In the pits, a combat robot's hammer has to be blocked by hand, even if its gas drive is switched on by mistake. Design the pin. One a year.

Datum: the inner face of the right guard, where the pin's tip stops; distances run to the left.
- It passes 10.5 mm holes in two supports (0 to 5 and 125 to 130 mm), two arm bars (40 to 44 and 86 to 90 mm) and the left guard (130 to 135 mm).
- These holes are 45.5 mm from the hammer's pivot. The drive gives up to 137 N m.
- Between the bars, the flanks of gear teeth and the edge of a spacer each lie 5.6 mm from the pin's axis.
- An R-clip of 2 mm wire secures it just inside the left support. A split ring of 1.6 mm wire outside the guard pulls it out.
- During a fight it hangs by the clip in a 9.8 mm rubber grommet.

137 N m at 45.5 mm is 3.0 kN, half on each bar. From the middle of a bar to the middle of its support is 39.5 mm, so the pin bends with 60 N m. The spacer allows no more than about 11 mm diameter, and the holes want 10 mm. At that size the stress is about 606 MPa. Mild steel would stay bent, so the pin is 42CrMo4, hardened and tempered.

Length 150 mm leaves 15 mm outside the left guard for the fingers. The clip's 2.2 mm hole is 123.5 mm from the tip, so the wire lies 0.5 mm inside the support. There the bending is only a tenth of the maximum. A 3.5 mm hole at 144 mm takes the ring.

It is faced from bright bar, with 1 mm chamfers that help it find the holes, and drilled before hardening.

CAD program (build123d, mm):

```python
"""Lock pin."""

from build123d import *

LOCK_PIN_D = 10
LOCK_PIN_L = 150
LOCK_CLIP_Z = 123.5
CLIP_WIRE = 2
RING_Z = 144
RING_HOLE = 3.5
UP, DOWN = (Align.CENTER, Align.CENTER, Align.MIN), (Align.CENTER, Align.CENTER, Align.MAX)
X = Vector(1, 0, 0)
Y = Vector(0, 1, 0)


def facing(at, way, along=None):
    """A place whose z points along way."""
    return Plane(origin=at, z_dir=way, x_dir=along or (Y if abs(Vector(way).X) > 0.9 else X)).location


def bores(d, depth, places):
    with Locations(*places):
        Cylinder(d / 2, depth, align=DOWN, mode=Mode.SUBTRACT)


# In the pits it goes from the left through both supports and both bars, up to the right guard, and is clipped inside the left support.
# In a fight it hangs in the rubber grommet on that clip, with its pull ring on top
with BuildPart() as pin:
    Cylinder(LOCK_PIN_D / 2, LOCK_PIN_L, align=UP)
    chamfer(pin.edges().filter_by(GeomType.CIRCLE), 1)
    for d, z in ((CLIP_WIRE + 0.2, LOCK_CLIP_Z), (RING_HOLE, RING_Z)):
        bores(d, LOCK_PIN_D, [facing((LOCK_PIN_D / 2, 0, z), X)])

result = pin.part
```
